Design the upright that joins the lower and upper rails of a roaster's base frame. The rails are 30 mm wide with 250 mm clear between them, and the upright stands flush with their outer faces. The rails close both its ends. On an uneven floor one upright may carry half of the loaded machine, 105 kg. Someone shoving the machine adds up to 300 N sideways at the top, and the bay beside it may have only loose doors to brace it. Six go into each machine, 1,200 a year.

The sideways shove decides the section, not the weight. With both ends welded, 300 N on one post gives 300 × 250 / 2 = 37.5 N m. A 30 × 30 × 2 mm tube has a section modulus of 1,865 mm³, so that is 20 MPa; 105 kg straight down adds about 5 MPa.

I use 304 stainless tube. It matches the rails' width, so the faces come out flush. The ends are sawn square to 250 mm, because each butts on a flat rail wall and needs no shaping.

Once welded, the rails would seal the tube, and hot air would blow through the last of the weld. A 4 mm hole through one wall at mid-length lets it out. The post is fitted with that wall facing into the frame, out of sight.

The model, in CadQuery:

```python
"""Post."""

import cadquery as cq

HEIGHT = 310
TUBE, WALL, TUBE_R = 30, 2, 3
BAY_H = HEIGHT - 2 * TUBE
VENT_HOLE = 4


def tube(length, size=TUBE):
    """Square tube along x, measured on its centre line."""
    bore = size - 2 * WALL
    outer = cq.Workplane("XY").box(length, size, size).edges("|X").fillet(TUBE_R)
    inner = cq.Workplane("XY").box(length, bore, bore).edges("|X").fillet(TUBE_R - WALL)
    return outer.cut(inner)


blank = tube(BAY_H)
vent = cq.Workplane("XY").circle(VENT_HOLE / 2).extrude(-TUBE)

result = blank.cut(vent)
```
